- Closes a hydraulic test point and carries a sealing pin. Depths are measured down from the end of the test point's 10 mm nose, where the cap must stop.
- Thread: M16x2 male, from 5 to 13.9 mm deep.
- Rubber ring: 2.5 mm cord on a 13 mm neck, 17.9 mm across, middle 14.7 mm deep. Squeezing it by 15 to 20% stops the cap shaking loose and keeps water out.
- A loose tether plate starts 19.9 mm deep and needs some lift.
- Pin: 4.53 mm shank, pressed in from outside, 7.8 mm long under a shoulder that rests on the cap. Its end is spread to 5.5 mm and must not touch the nose. The pin's tip, 14.5 mm below the shoulder, must reach 6.5 mm deep.
- Oil can push the pin outward with 420 N.
- Turned by hand; by spanner if stuck. Outdoors.
- 50,000 a year.

The pin fixes the crown: its tip needs the outer face 8 mm above the nose, so the crown is 8 mm thick. A 5.9 mm countersink in the floor takes the spread end 0.2 mm below the surface, clear of the nose.

The cap is 24 mm long and 16 mm deep inside. Its skirt is bored to 17.1 mm, leaving 2.05 mm for the 2.5 mm cord, an 18% squeeze. The mouth opens to 18 mm, so the ring enters without being cut.

It is turned from round bar of free-cutting steel 11SMnPb30 and zinc plated. Thread and pin hole are cut in one chucking, which keeps the pin in line. A 16.3 mm relief behind the thread lets the tool run out. It thins the wall to 1.05 mm, where 420 N gives only about 7 MPa.

Fingers get a diamond knurl, 19 mm across and 6.9 mm wide. A milled 19 mm hexagon takes the spanner.

CAD program (CadQuery, mm):

```python
"""Cap. Heights run up from its mouth; the end of the nose meets its floor, at CAP_DEPTH."""

from math import cos, radians, tan
import cadquery as cq

COUPLING_D = 16
CAP_L, CAP_AF, CAP_CORNERS_D, CAP_FACE_D, CAP_HEX_TOP = 24, 19, 21.7, 18.6, 10.3
BAND_D, BAND_R = 18.4, 0.8
KNURL_D = 19
KNURL_Z = 14.6
KNURL_TOP = 21.5
CROWN_D = 14.6
CAP_DEPTH, CAP_RELIEF_D, CAP_RELIEF_W = 16, 16.3, 4
SKIRT_D, SKIRT_H, SKIRT_MOUTH_D = 17.1, 2.4, 18  # squeezes the anti-vibration ring
PIN_HOLE_D, PIN_COUNTERSINK, PIN_HOLE_MOUTH = 4.5, 5.9, 4.8


def rise(d1, d2, angle):
    """Height of a cone between two diameters, at an angle to the end face."""
    return abs(d1 - d2) / 2 * tan(radians(angle))


CAP_MOUTH = [(CAP_FACE_D, 0), (CAP_CORNERS_D, rise(CAP_CORNERS_D, CAP_FACE_D, 20))]
CAP_GRIP = [
    (CAP_CORNERS_D, CAP_HEX_TOP - rise(CAP_CORNERS_D, BAND_D, 25)), (BAND_D, CAP_HEX_TOP, BAND_R),
    (BAND_D, KNURL_Z - rise(KNURL_D, BAND_D, 45)), (KNURL_D, KNURL_Z), (KNURL_D, KNURL_TOP), (CROWN_D, CAP_L)]
CAP_SKIRT = [
    (SKIRT_MOUTH_D, 0), (SKIRT_D, rise(SKIRT_MOUTH_D, SKIRT_D, 60)), (SKIRT_D, SKIRT_H), (COUPLING_D, SKIRT_H + rise(SKIRT_D, COUPLING_D, 45))]
PIN_SEAT = [(PIN_COUNTERSINK, CAP_DEPTH), (PIN_HOLE_D, CAP_DEPTH + rise(PIN_COUNTERSINK, PIN_HOLE_D, 45))]


def half_section(outline):
    """The half section between an outline and the axis."""
    start = (0, outline[0][1])
    points = [start, *[(d / 2, z) for d, z, *_ in outline], (0, outline[-1][1]), start]
    section = cq.Sketch().polygon(points)
    for d, z, radius in (corner for corner in outline if len(corner) == 3):
        section = section.vertices(cq.selectors.NearestToPointSelector((d / 2, z, 0))).fillet(radius).reset()
    return section


def turned(outline):
    """The solid between an outline and the axis."""
    return cq.Workplane("XZ").placeSketch(half_section(outline)).revolve(360, (0, 0), (0, 1))


# spanner flats
flats = (
    cq.Workplane("XY")
    .circle(CAP_CORNERS_D)
    .polygon(6, CAP_AF / cos(radians(30)))
    .extrude(CAP_HEX_TOP)
)
bore = cq.Workplane("XY").circle(COUPLING_D / 2).extrude(CAP_DEPTH)
# thread relief
relief = (
    cq.Workplane("XY", origin=(0, 0, CAP_DEPTH - CAP_RELIEF_W))
    .circle(CAP_RELIEF_D / 2)
    .extrude(CAP_RELIEF_W)
)

result = (
    turned(CAP_MOUTH + CAP_GRIP)
    .cut(flats)
    .cut(bore)
    .cut(turned(CAP_SKIRT))
    .cut(turned(PIN_SEAT))
    .faces(">Z")
    .workplane()
    .cskHole(PIN_HOLE_D, PIN_HOLE_MOUTH, 90)
    .cut(relief)
)
```
